- Fixed pin in a small box lock, on which a hollow key turns. One per lock, 200 a year.
- Datum: front face of the steel plate that carries it; z toward the key.
- Plate: 1.5 mm thick, with a 2.6 mm hole. Behind it, 2 mm is free.
- The lock's outer face is at z = 7.5; the pin must not reach it.
- Key: bore 3.7 mm across and 7.5 mm deep.
- A key forced to 1 N m presses sideways with 95 N, about 1.4 mm in front of the plate.
- Dry indoor use, no oil.
- The key must find the pin by feel.

The side force decides the material. At the plate the pin is reduced to 2.5 mm, and 95 N × 1.4 mm / 1.53 mm³ = 87 MPa. Mild steel S235 takes this and still lets the end be riveted.

The pin is turned from bar, 3.5 mm in diameter, which gives the key 0.2 mm of play. It stands 6.5 mm in front of the plate: long enough to guide most of the bore, yet 1 mm short of the lock's face. A 0.5 mm chamfer on the tip leads the key on.

Behind the 3.5 mm shoulder, a 2.5 mm tenon passes through the plate. It is peened to a head 3.5 mm across and 0.7 mm high, well within the 2 mm behind. The shoulder and the head clamp the plate between them.

The part in FreeCAD (millimetres):

```python
"""Key pin."""

import FreeCAD as App
import Part
from FreeCAD import Vector

BRIDGE_T = 1.52
KEY_PIN_D = 3.5
KEY_PIN_L = 6.5
KEY_PIN_EASE = 0.5
KEY_TENON = 2.5

r, tenon = KEY_PIN_D / 2, KEY_TENON / 2

profile = Part.makePolygon([
    Vector(0, 0, KEY_PIN_L),
    Vector(r - KEY_PIN_EASE, 0, KEY_PIN_L),
    Vector(r, 0, KEY_PIN_L - KEY_PIN_EASE),
    Vector(r, 0, 0),
    Vector(tenon, 0, 0),
    Vector(tenon, 0, -BRIDGE_T),
    Vector(r, 0, -BRIDGE_T),
    Vector(tenon, 0, -BRIDGE_T - 0.7),
    Vector(0, 0, -BRIDGE_T - 0.7),
    Vector(0, 0, KEY_PIN_L),
])

result = Part.Face(profile).revolve(Vector(0, 0, 0), Vector(0, 0, 1), 360)
Part.show(result)
```
